A delivery drone carries its battery and winch box under the airframe on two parallel rails. This is one rail.

- Positions are measured along the rail from the craft's centre, forward positive.
- Two hangers on the airframe hold it at −96 and +96. Each is 8 mm wide, with a 12.1 mm bore and an M4 set screw that presses on the rail from the side.
- Two clamps on the box grip it at −126 and +167. Each is 8 mm wide, with a 12.05 mm bore.
- It is pushed in from the rear through all four bores, with the box already in place.
- In a 2 g climb the front clamp pulls down with 80 N and the rear one with 100 N.
- Outdoors, −20 to 40 °C, in rain.
- 200 a year.

The bores and the way of fitting ask for one straight outside diameter of 12 mm, so drawn tube, sawn to 385 mm, needs no further shaping. It reaches from −205 to +180 and so stands out beyond both clamps.

The front clamp hangs 71 mm beyond its hanger: 80 N × 71 mm = 5.7 N m. A wall of 1.5 mm gives a section modulus of 116 mm³, hence 49 MPa, far below what 7075-T6 bears. The wall must also stand up to the points of the set screws, so I don't thin it to suit the bending alone. A solid rod would weigh more than twice as much.

There are no cross holes: clamps and set screws hold the rail anywhere along its length, and the box can be shifted a little for balance. Anodising protects it from rain.

CAD program (OpenSCAD, mm):

```openscad
// Payload rail. z runs forward along it; z = 0 is its rear end, at -205 from the craft's centre.

$fn = 96;

RAIL_D = 12;
RAIL_WALL = 1.5;
RAIL_Y = [-205, 180];

length = RAIL_Y[1] - RAIL_Y[0];

linear_extrude(length)
    difference() {
        circle(d = RAIL_D);
        circle(d = RAIL_D - 2 * RAIL_WALL);
    }
```
